- This fixed stop belongs to the toggle of a circuit breaker. At ON the toggle's upper links rest on it. On a trip they must pivot round it, so that the toggle folds even if the handle is held.
- Datum: the cradle pin's axis, x toward the load end, z toward the front.
- It sits on two fixed 4 mm pins, at (0, 0) and (-7.3, -1.0).
- At ON the upper link is almost upright, and its near edge must stop at (5.4, 8.5). That point is 10.9 mm below the link's top pivot and 9.4 mm above its knee.
- On a trip the top pivot moves 6.3 mm toward the line end.
- Across the mechanism, the link lies 1.25 to 2.46 mm from the mid-plane. Spring coils begin at 3.2 mm.
- A 4 mm cross pin comes as near as (-8.2, 9.3).
- Load: the springs' 72 N across the knee gives at most 72 x 20.3 / 10.9 / 2 = 67 N on each stop, plus impact.
- 10,000 operations, greased; 200,000 a year.

A stop that must also act as a fulcrum cannot be allowed to turn, so the kicker sits on both pins. It is a flat blank of 1.52 mm 16MnCr5, with two 4.1 mm holes.

- **Outline:** a triangle between the two pins and the nose, with 3.6 mm radii all round. This leaves 1.55 mm of steel round each hole.
- **Nose:** it is round, so the link can roll over it without meeting a corner. It touches the link near mid-length. When the top pivot moves 6.3 mm toward the line end, the knee is thrown the other way by about 6.3 x 9.4 / 10.9 = 5.4 mm, and the toggle folds.
- **Thickness:** from 1.25 mm off the mid-plane the sheet reaches 2.77 mm. It covers the link's whole edge and stays 0.4 mm from the spring coils.
- **Surface:** case hardened, because the links strike the same spot at every closing, then zinc plated.

CAD program (CadQuery, mm):

```python
"""Kicker. At ON the upper links stop on its nose; on a trip they are levered round it, which folds the toggle.

Drawn in the breaker's coordinates: the brief's datum, the cradle pin's axis, is at CRADLE, and y = 0 is the middle of the sheet.
"""

import math
import cadquery as cq

V = cq.Vector  # a point of the side view, (x, z)
SIDE = "XZ"
BOTH = (-1, 1)
SHEET = 1.52
AXLE = V(-13.5, 24.5)
CRANK = 9.6
CRANK_ON = 9
CRADLE = V(-28.2, 51)
STOP = V(-35.5, 50)
HANGER = V(-19.5, 70.5)
UPPER_LINK = 20.3
LOWER_LINK = 24.5
LINK_W = 7
KICKER_R = 3.6
KICKER_RISE = 9.4
PIN_D = 4
PLAY = 0.1


def turned(point, angle):
    c, s = math.cos(math.radians(angle)), math.sin(math.radians(angle))
    return V(point.x * c + point.y * s, point.y * c - point.x * s)


def lean(foot, head):
    return math.degrees(math.atan2(head.x - foot.x, head.y - foot.y))


def drive_pins(angle):
    """Their places with the rotors turned so far from ON."""
    return [AXLE + turned(V(s * CRANK, 0), CRANK_ON + angle) for s in BOTH]


def knee(hanger, crank):
    """Where the links meet; they fold toward the load end."""
    span = crank - hanger
    angle = math.acos((UPPER_LINK**2 + span.Length**2 - LOWER_LINK**2) / (2 * UPPER_LINK * span.Length))
    return hanger + turned(span.normalized() * UPPER_LINK, -math.degrees(angle))


KNEE_ON = knee(HANGER, drive_pins(0)[0])

nose = KNEE_ON + turned(V(-LINK_W / 2 - KICKER_R, KICKER_RISE), lean(KNEE_ON, HANGER))
result = (
    cq.Workplane(SIDE)
    .polyline([STOP, CRADLE, nose])
    .close()
    .offset2D(KICKER_R)
    .pushPoints([STOP, CRADLE])
    .circle((PIN_D + PLAY) / 2)
    .extrude(SHEET / 2, both=True)
)
```
